In a prosthetic foot, this part joins the heel, a leaf spring that runs to the toe, and the ankle's metal seat. Positions in mm are from the ankle bolt's axis, x forward.

- Spring, underneath: 50.8 wide, flat to x = 13, then falling on a 98 radius to a 24° slope. In a normal step it rises 1.4 at x = 56. Beyond that the part must back it, against 8.3 kN.
- Heel cushion: pushes up with as much as 4,880 N at x = -42. Room ends at x = -60.
- Seat, flush in the top: a 53 disc, 46.5 across side flats, 3 thick, pressed down at x = 21. Two lugs, 10 wide, reach 4.5 deeper, from (0, ±16.5) to (-7.5, ±14.5).
- Passing through: M10 bolt on the axis, M5 screws and 4 mm dowels at the lugs' ends.
- Sweat and rain. 2,000 a year.

The part must be stiff at the nose, strong at the heel and light, so it is one solid carbon/epoxy moulding, cured in a heated tool. The seat's pocket and all holes are machined afterwards in one set-up, which keeps them true to each other.

The boss is 10.5 mm thick, so 7.5 mm runs on under the seat. There the nose load gives 8,300 × 35 / 476 = 610 MPa in plain bending, against about 1,050 for the lay-up. Only lug sockets and holes go deeper.

The underside falls on a 115 mm radius and stands 1.5 mm off the spring at x = 56, so contact starts at about a normal step. It then curves away, which keeps the nose's edge off the spring.

The heel is a 4 mm tongue, blended into the round boss. Two scoops lighten the nose and leave about 8 mm under them. The pocket is 0.5 mm wider than the seat all round, for an elastic seal.

The part in CadQuery (millimetres):

```python
"""Keel."""

from math import atan2, cos, degrees, hypot, radians, sin, sqrt, tan
import cadquery as cq

WIDTH = 50.8                # of the keel, and of the spring under it
DRAFT = 1                   # of the keel's sides
SCREW_Y = 16.5
BOLT_HOLE, SCREW_HOLE = 11, 5.5
SCREW_ROW = [(0, SCREW_Y), (0, -SCREW_Y)]
DOWEL_X, DOWEL_Y = -7.5, 14.5
DOWEL_SLIP = 4.05
DOWEL_ROW = [(DOWEL_X, DOWEL_Y), (DOWEL_X, -DOWEL_Y)]
CLEARANCE_HOLES = [((0, 0), BOLT_HOLE), *((place, SCREW_HOLE) for place in SCREW_ROW)]
LAMINATE_HOLES = [*CLEARANCE_HOLES, *((place, DOWEL_SLIP) for place in DOWEL_ROW)]
EDGE_BREAK = 0.3
SPRING_T = 6
ROOT_X = 13                 # the arch begins
KEEL_T, KEEL_EDGE = 10.5, 1.2
KEEL_TOP = SPRING_T + KEEL_T
NOSE_X, NOSE_CORNER = 64, 10
BACKUP_R, BACKUP_ANGLE = 115, 22        # the hollow underside that the spring rolls onto
LEAD_OUT_R = 60             # then it curves away, which keeps the nose's edge off the spring
CROWN_X, CROWN_R = 28, 66   # the top falls toward the nose
SCOOP_X, SCOOP_Y, SCOOP_W = 30.5, 9.8, 13
SCOOP_DEPTH, SCOOP_RUNOUT, SCOOP_DRAFT, SCOOP_FILLET = 3.8, 2.5, 8, 1
BOSS_R, BOSS_DRAFT, BOSS_FILLET = 32.5, 8, 1.5
HEEL_X, HEEL_T, HEEL_TIP_R, HEEL_ANGLE, HEEL_BLEND = -54, 4, 12.5, 24.5, 20
INSERT_D, INSERT_FLATS = 53, 46.5
INSERT_T, FLANGE_T = 7.5, 3                     # over the lugs, and the flange alone
LUG_W = 10
LUG_FILLET = 0.5
LUGS = list(zip(SCREW_ROW, DOWEL_ROW))
INSERT_Z = KEEL_TOP - INSERT_T
SEAM = 0.5                  # round the flange, full of glue; it gives as the keel bends
POCKET_CORNER, POCKET_FILLET = 5, 1
SOCKET_PLAY, SOCKET_ROOM = 0.25, 0.5            # beside and under each lug
POCKET_Z, SOCKET_Z = KEEL_TOP - FLANGE_T, INSERT_Z - SOCKET_ROOM
RUN_ON = 15                 # side profiles run on past the ends of their pieces


def fall(x, start, radius):
    """How far an arc that is level at start has dropped at x."""
    return radius - sqrt(radius**2 - (x - start)**2)


def creases(part):
    """The edges at which two faces meet at an angle."""
    faces = part.faces().vals()

    def is_crease(edge):
        beside = [f for f in faces if any(edge.isSame(e) for e in f.Edges())]
        middle = edge.positionAt(0.5)
        return beside[0].normalAt(middle).getAngle(beside[-1].normalAt(middle)) > radians(20)
    return part.edges().filter(is_crease)


def level_edges(part, z, inner=False):
    """The outer edges of the flat faces at height z, or those round what stands on them or is sunk into them."""
    faces = part.faces("|Z").filter(lambda f: abs(f.Center().z - z) < 0.01).vals()
    return part.newObject([edge for face in faces for wire in (face.innerWires() if inner else [face.outerWire()]) for edge in wire.Edges()])


def keel_side():
    """The keel's side profile, run on past both ends, across its whole width."""
    rear, end = HEEL_X - RUN_ON, NOSE_X + SCOOP_W / 2
    middle = (CROWN_X + end) / 2
    run, drop = sin(radians(BACKUP_ANGLE)), 1 - cos(radians(BACKUP_ANGLE))
    return (
        cq.Workplane("XZ")
        .moveTo(rear, SPRING_T)
        .lineTo(ROOT_X, SPRING_T)
        .tangentArcPoint((ROOT_X + BACKUP_R * run, SPRING_T - BACKUP_R * drop), relative=False)
        .tangentArcPoint((ROOT_X + (BACKUP_R + LEAD_OUT_R) * run, SPRING_T - (BACKUP_R + LEAD_OUT_R) * drop), relative=False)
        .lineTo(end, KEEL_TOP - fall(end, CROWN_X, CROWN_R))
        .threePointArc((middle, KEEL_TOP - fall(middle, CROWN_X, CROWN_R)), (CROWN_X, KEEL_TOP))
        .lineTo(rear, KEEL_TOP)
        .close()
        .extrude(WIDTH, both=True)
    )


def scoop(y):
    """The room of one of the two scoops that leave three ribs on the keel's nose."""
    lid, end = KEEL_TOP + 1, NOSE_X + SCOOP_W / 2
    middle = (CROWN_X + end) / 2
    rear, front = KEEL_TOP - SCOOP_DEPTH, KEEL_TOP - fall(NOSE_X, CROWN_X, CROWN_R) - SCOOP_RUNOUT
    floor_r = ((NOSE_X - CROWN_X)**2 + (rear - front)**2) / (2 * (rear - front))
    flare = 2 * (lid - KEEL_TOP) * tan(radians(SCOOP_DRAFT))        # SCOOP_W is measured at KEEL_TOP
    above_floor = (
        cq.Workplane("XZ")
        .moveTo(CROWN_X, lid)
        .lineTo(CROWN_X, rear)
        .threePointArc((middle, rear - fall(middle, CROWN_X, floor_r)), (end, rear - fall(end, CROWN_X, floor_r)))
        .lineTo(end, lid)
        .close()
        .extrude(WIDTH, both=True)
    )
    return (
        cq.Workplane("XY", origin=((SCOOP_X + end + SCOOP_W) / 2, y, lid))
        .slot2D(end + SCOOP_W - SCOOP_X + flare, SCOOP_W + flare)
        .extrude(-2 * KEEL_T, taper=SCOOP_DRAFT)
        .intersect(above_floor)
        .edges()
        .filter(lambda e: e.Center().z < rear and e.Center().x < NOSE_X)
        .fillet(SCOOP_FILLET)
    )


def keel_moulding():
    """The keel as it leaves its tool: heel tongue, solid round boss and ribbed nose in one."""
    heel_top = SPRING_T + HEEL_T
    # The plan outline, with draft: it is nominal at SPRING_T + KEEL_EDGE, and larger by spread at its foot
    spread = (SPRING_T + KEEL_EDGE + KEEL_T) * tan(radians(DRAFT))
    half, nose, tip_r = WIDTH / 2 + spread, NOSE_X + spread, HEEL_TIP_R + spread
    apex = HEEL_X + HEEL_TIP_R - tip_r / sin(radians(HEEL_ANGLE))
    shoulder = apex + half / tan(radians(HEEL_ANGLE))
    plan = (
        cq.Sketch()
        .polygon([(apex, 0), (shoulder, -half), (nose, -half), (nose, half), (shoulder, half), (apex, 0)])
        .vertices(">>X[1]").fillet(HEEL_BLEND + spread).reset()
        .vertices("<X").fillet(tip_r).reset()
        .vertices(">X").fillet(NOSE_CORNER + spread).reset()
    )
    keel = cq.Workplane("XY", origin=(0, 0, -KEEL_T)).placeSketch(plan).extrude(2 * KEEL_TOP, taper=DRAFT)
    # The side profile
    keel = keel.intersect(keel_side())
    # The step from the round boss down to the heel tongue
    lean = KEEL_T * tan(radians(BOSS_DRAFT))
    step = (
        cq.Sketch()
        .polygon([
            (BOSS_R, heel_top), (-2 * HEEL_X, heel_top), (-2 * HEEL_X, heel_top + KEEL_T),
            (BOSS_R - lean, heel_top + KEEL_T), (BOSS_R, heel_top),
        ])
        .vertices(cq.selectors.NearestToPointSelector((BOSS_R, heel_top, 0)))
        .fillet(BOSS_FILLET)
        .reset()
    )
    keel = keel.cut(cq.Workplane("YZ").placeSketch(step).revolve(180, (0, 0, 0), (0, 1, 0)))
    keel = keel.cut(scoop(SCOOP_Y)).cut(scoop(-SCOOP_Y))
    return creases(keel).fillet(KEEL_EDGE)


keel = keel_moulding()

# The flange's pocket
pocket = (
    cq.Sketch()
    .circle(INSERT_D / 2 + SEAM)
    .rect(2 * INSERT_D, INSERT_FLATS + 2 * SEAM, mode="i")
    .vertices("<Y or >Y")
    .fillet(POCKET_CORNER)
    .reset()
)
keel = keel.cut(cq.Workplane("XY", origin=(0, 0, POCKET_Z)).placeSketch(pocket).extrude(FLANGE_T))
keel = level_edges(keel, POCKET_Z).fillet(POCKET_FILLET)

# The lugs' sockets, with a lead-in that clears their roots
socket_w = LUG_W + 2 * SOCKET_PLAY
for (screw_x, screw_y), (dowel_x, dowel_y) in LUGS:     # each lug runs from its side screw to its dowel
    dx, dy = screw_x - dowel_x, screw_y - dowel_y
    keel = keel.cut(
        cq.Workplane("XY", origin=((screw_x + dowel_x) / 2, (screw_y + dowel_y) / 2, SOCKET_Z))
        .slot2D(hypot(dx, dy) + socket_w, socket_w, degrees(atan2(dy, dx)))
        .extrude(INSERT_T)
    )
keel = level_edges(keel, SOCKET_Z).fillet(POCKET_FILLET)
keel = level_edges(keel, POCKET_Z, inner=True).chamfer(LUG_FILLET)

for (x, y), d in LAMINATE_HOLES:
    mouth = cq.Workplane("XY", origin=(x, y, SOCKET_Z if y else POCKET_Z))
    keel = keel.copyWorkplane(mouth).cskHole(d, d + 2 * EDGE_BREAK, 90)

result = keel
```
